A bench-top incubator needs its outer roof and one outer side, the left one seen from behind. Widths run from the cabinet's middle, depths from the back panel's rear face, heights from the bench.

- The front frame and base fit inside: both reach 309 mm sideways. The frame's top is 899 mm high and its face 560 mm deep.
- The other side is a separate panel with an 18 mm ledge, 899 mm high, under the roof's edge.
- The back panel and the base's rear wall are 1.5 mm thick. M5 threads are needed behind them, 297 mm out, at heights 30, 92, 796 and 860.
- Door hinges: M5 screws into the frame, 548 mm deep, at heights 105, 145, 805 and 845. Each hinge pulls sideways with 100 N × 316 / 700 = 45 N. The door comes hung on the other panel and can be rehung on this side; until then nylon plugs fill these four holes.
- More nylon plugs: two in 5 mm holes in the roof, 255 mm to either side and 546 mm deep, and one in a 12 mm hole in this side, 545 mm deep and 40 mm high.
- Our brake can't fold a second tall side once the first is up.
- 3,000 a year.

The brake decides the split. Roof and one 882 mm side come from a single blank with one tall fold, and the roof's far edge stays flat to lie on the other panel's ledge. It is 1 mm galvanised steel, punched, folded, and powder coated after welding.

The rear edges of roof and side turn in by 25 mm. That gives the back panel a seat and leaves room for four M5 clinch nuts in 6.4 mm holes. The seat lies 1.5 mm in from the datum, so the 1.5 mm panel ends flush with it. A 1.2 mm slot at 45° parts the two flanges where they meet, so that both can fold.

The front edge has no flange, because the frame's own flange backs it. The hinge holes are 5.5 mm, plain clearance for M5. The screws pull on nuts in the frame, so the 45 N clamps two sheets together and does not hang on a thread in 1 mm.

CAD program (build123d, mm):

```python
"""Case."""

from build123d import *

T = 1
T2 = 1.5
W, D, H, BASE_Z = 620, 560, 900, 18
X = W / 2
REAR_FLANGE = 25
BRACKET_X, BRACKET_Z, BRACKET_PITCH = 297, 828, 64
BASE_SCREW_Z, STACK_HOLE_Z = 92, 30
DOOR_Z = 475
HINGE_Y = 568
HINGE_Z = (DOOR_Z - 350, DOOR_Z + 350)
HINGE_PITCH = 40
SIDES = (-1, 1)


def rear(x, z, y=0):
    """A place on a face that looks to the rear; its z points out of the face."""
    return Plane((x, y, z), x_dir=(1, 0, 0), z_dir=(0, -1, 0)).location


def side(x, y, z):
    """A place on a face that looks away from the middle."""
    s = 1 if x > 0 else -1
    return Plane((x, y, z), x_dir=(0, s, 0), z_dir=(s, 0, 0)).location


def behind(places, depth):
    """The same places on the far face of a wall."""
    return [p * Pos(0, 0, -depth) * Rot(0, 180, 0) for p in places]


BRACKETS = [rear(s * BRACKET_X, BRACKET_Z) for s in SIDES]
BRACKET_SCREWS = [p * Pos(0, s * BRACKET_PITCH / 2) for p in BRACKETS for s in SIDES]
BASE_SCREWS = [rear(s * BRACKET_X, BASE_SCREW_Z) for s in SIDES]
STACK_HOLES = [rear(s * BRACKET_X, STACK_HOLE_Z) for s in SIDES]
CASE_NUTS = sorted(behind(BRACKET_SCREWS + BASE_SCREWS + STACK_HOLES, T2 + T), key=lambda p: p.position.X)
CASE_HINGE_HOLES, DOOR_HINGE_HOLES = ([side(s * X, HINGE_Y + u * HINGE_PITCH / 2, z + v * HINGE_PITCH / 2) for s in SIDES for z in HINGE_Z for v in SIDES] for u in SIDES)
TOP_PLUGS = [Pos(s * 255, 546, H) for s in SIDES]
BIG_PLUGS = [side(s * X, 545, 40) for s in SIDES]


def strip(axis, start, end, t, *points, r=None):
    """A bent strip from start to end along an axis; points follow one face, and the metal lies to their left."""
    plane, way = {"x": (Plane.YZ, 1), "y": (Plane.XZ, -1), "z": (Plane.XY, 1)}[axis]
    near = [Vector(p) for p in points]
    left = [Vector(0, 0, 1).cross(b - a).normalized() for a, b in zip(near, near[1:])]
    mitres = [left[0], *[(a + b) / (1 + a.dot(b)) for a, b in zip(left, left[1:])], left[-1]]
    far = [p + m * t for p, m in zip(near, mitres)]
    with BuildPart() as part:
        with BuildSketch(plane.offset(way * start)) as edge:
            Polygon(*near, *far[::-1], align=None)
            for k in range(1, len(near) - 1):
                outer, inner = (near[k], far[k]) if left[k - 1].cross(left[k]).Z > 0 else (far[k], near[k])
                for corner, radius in ((outer, (r or t) + t), (inner, r or t)):
                    fillet(edge.vertices().sort_by_distance(corner)[0], radius)
        extrude(amount=end - start, dir=plane.z_dir * way)
    return part.part


def holes(places, d, depth=4):
    with Locations(*places):
        Hole(d / 2, depth)


def add_rear_flange(s, top):
    """The rear flange and the holes of one side of the case."""
    add(strip("z", BASE_Z + 4, top, T, *[(s * (X - REAR_FLANGE), T2), (s * X, T2), (s * X, 10)][::s]))
    holes(CASE_NUTS, 6.4)
    holes(CASE_HINGE_HOLES, 5.5)
    holes(BIG_PLUGS, 12)


with BuildPart() as case:
    add(strip("y", T2 + 2 * T, D, T, (X, H), (-X, H), (-X, BASE_Z)))
    add(strip("x", 3 - X, X - REAR_FLANGE - 1, T, (10, H), (T2, H), (T2, H - REAR_FLANGE)))
    add_rear_flange(-1, H - 3)
    with Locations(rear(15 - X, H - 15, T2) * Rot(0, 0, -45)):
        Box(40, 1.2, 2 * T, mode=Mode.SUBTRACT)  # mitre of the rear flanges
    holes(TOP_PLUGS, 5)

result = case.part
```
